This part holds a truck lashing eye clear of a tracked robot's side, and takes its pull into the track frame.

- Datum: the outer face of the track frame's 10 mm side plate, in weldable steel.
- A thin cover plate lies from 32 to 35 mm out. It must carry none of the load, and has a 54 mm round opening here.
- The eye, 20 mm thick, seats 57 mm out. One M16 × 60 screw on the post's axis holds it from outside.
- Load: 17 kN across the axis in any direction, at the eye's middle, 67 mm out.
- It sits beside the track, in mud and water.
- There is no reach behind the side plate once the track is on.
- 120 a year.

The pull bends the post like a short cantilever: 17 kN × 67 mm = 1.14 kN·m at the side plate. A turned S355 bar of 50 mm with a 16 mm bore has a section modulus of 12,100 mm³, so it sees 94 MPa. A 30 mm post would see about 470, above the steel's 355.

At 50 mm it passes the cover's 54 mm opening with 2 mm all round, so the cover stays out of the load path.

The bore is tapped M16 right through. The screw has 40 mm of thread beyond the eye, and nobody has to hold a nut behind the plate. Both ends are faced square, 57 mm apart: one seats the eye, the other is welded round its rim. A 1 mm chamfer at each end takes off the sharp edge.

The part in CadQuery (millimetres):

```python
"""Lashing post. Takes the eye's load past the skirt into the track frame."""

import cadquery as cq

TRACK_X = 560
CHEEK_T = 10
CHEEK_GAP = 180
CHEEK_OUT = TRACK_X + CHEEK_GAP / 2
LASHING_X = 717
LASHING_POST_D = 50

length = LASHING_X - CHEEK_OUT - CHEEK_T

result = (
    cq.Workplane("XY")
    .circle(LASHING_POST_D / 2)
    .extrude(length)
    .edges("%CIRCLE")
    .chamfer(1)
    .faces(">Z")
    .workplane()
    .hole(16)
)
```
